Inside a stockpot, a loose strainer plate covers the outlet, and two of these guides hold its edges to the wall. That makes 600 a year.

Measure from the outlet's centre. The wall is a cylinder of 171 mm inside radius. The plate is 1 mm thick and reaches 44 mm to each side along the wall. Lugs on it run on to 51 mm, with their undersides 32 mm up; they must come to rest on your upper end. The outlet's rounded mouth extends 33 mm to each side along the wall, and 30 mm up and down, and must stay clear. The pot's floor is 46 mm down, with an 8 mm corner.

A cook slides the plate in from above, by feel, and may bring it down several millimetres off the wall. Everything sits in simmering, slightly acid stock and must rinse clean.

A joggled strip does this with one piece: a foot on the wall, a 45 degree ramp and a lip over the plate's edge. It is 1 mm copper, laser cut, bent with inside radii of one thickness, and tinned all over against the stock.

The foot is 8 mm wide. Laid flat on a 171 mm radius it leaves only 0.05 mm under its middle, which soft solder fills. The lip's underside is 2.6 mm above the foot's face, so the 1 mm plate slides freely even though the wall curves toward it. The lip is 8 mm wide. The foot is soldered with its middle 52 mm along the wall from the outlet's centre, so the lip ends at 36 mm and stays 3 mm clear of the outlet's mouth.

The strip is 64 mm long and centred on the outlet, so its upper end is at 32 mm, where the lugs rest. From each end of the lip a horn 7 mm wide runs on and flares inward by 30 degrees, to catch a plate that comes down off the wall. With both ends alike, one piece serves left and right. The open slot rinses through.

The part in FreeCAD (millimetres):

```python
"""Grating rail. Along y, and alike at both ends, so that it serves left and right: the foot lies on z = 0, and the lip stands off over the grating's edge. The origin is the middle of the foot's face, level with the outlet's centre and 52 mm along the wall from it, and x points toward the outlet."""

import math

import FreeCAD as App
import Part
from FreeCAD import Vector

STRIP_T = 1
RAIL_L = 64
RAIL_FOOT = 8
RAIL_RAMP = 2.5
RAIL_LIP = 8
RAIL_BEND = 45
HORN_W, HORN_ROOT, HORN_L, HORN_BEND = 7, 2, 8, 30


def bend(radius, angle):
    """Run and rise of an arc that leaves the horizontal and turns by angle."""
    a = math.radians(angle)
    return Vector(radius * math.sin(a), radius * (1 - math.cos(a)), 0)


rising = bend(2 * STRIP_T, RAIL_BEND)
falling = bend(STRIP_T, RAIL_BEND)
ramp = math.radians(RAIL_BEND)
tip_x = RAIL_FOOT / 2 + rising.x + RAIL_RAMP * math.cos(ramp) + falling.x + RAIL_LIP
tip_z = rising.y + RAIL_RAMP * math.sin(ramp) + falling.y

# Both profiles are drawn flat in XY, then stood up
up = Vector(0, STRIP_T, 0)
half_rising = bend(2 * STRIP_T, RAIL_BEND / 2)
half_falling = bend(STRIP_T, RAIL_BEND / 2)

heel = Vector(-RAIL_FOOT / 2, 0, 0)
toe = Vector(RAIL_FOOT / 2, 0, 0)
lip = Vector(tip_x - RAIL_LIP, tip_z, 0)
tip = Vector(tip_x, tip_z, 0)

profile = Part.Wire([
    Part.makeLine(heel, toe),
    Part.Arc(toe, toe + half_rising, toe + rising).toShape(),
    Part.makeLine(toe + rising, lip - falling),
    Part.Arc(lip - falling, lip - half_falling, lip).toShape(),
    Part.makeLine(lip, tip),
    Part.makeLine(tip, tip + up),
    Part.makeLine(tip + up, lip + up),
    Part.Arc(lip + up, lip + up - half_rising, lip + up - rising).toShape(),
    Part.makeLine(lip + up - rising, toe + up + falling),
    Part.Arc(toe + up + falling, toe + up + half_falling, toe + up).toShape(),
    Part.makeLine(toe + up, heel + up),
    Part.makeLine(heel + up, heel),
])
face = Part.Face(profile)
face.Placement = App.Placement(
    Vector(0, RAIL_L / 2, 0), App.Rotation(Vector(1, 0, 0), 90)
)
rail = face.extrude(Vector(0, -RAIL_L, 0))

flared = bend(2 * STRIP_T, HORN_BEND)
flared_top = bend(STRIP_T, HORN_BEND)
half_flared = bend(2 * STRIP_T, HORN_BEND / 2)
half_flared_top = bend(STRIP_T, HORN_BEND / 2)
flare = math.radians(HORN_BEND)

start = Vector(RAIL_L / 2, tip_z, 0)
root = start + Vector(HORN_ROOT, 0, 0)
end = root + flared + Vector(HORN_L * math.cos(flare), HORN_L * math.sin(flare), 0)
end_top = end + Vector(-STRIP_T * math.sin(flare), STRIP_T * math.cos(flare), 0)
root_top = root + up

profile = Part.Wire([
    Part.makeLine(start, root),
    Part.Arc(root, root + half_flared, root + flared).toShape(),
    Part.makeLine(root + flared, end),
    Part.makeLine(end, end_top),
    Part.makeLine(end_top, root_top + flared_top),
    Part.Arc(root_top + flared_top, root_top + half_flared_top, root_top).toShape(),
    Part.makeLine(root_top, start + up),
    Part.makeLine(start + up, start),
])
face = Part.Face(profile)
# x turns to y, and y to z
face.Placement = App.Placement(
    Vector(tip_x - HORN_W, 0, 0), App.Rotation(Vector(1, 1, 1), 120)
)
horn = face.extrude(Vector(HORN_W, 0, 0))

result = rail.multiFuse(
    [horn, horn.mirror(Vector(0, 0, 0), Vector(0, 1, 0))]
).removeSplitter()
Part.show(result)
```
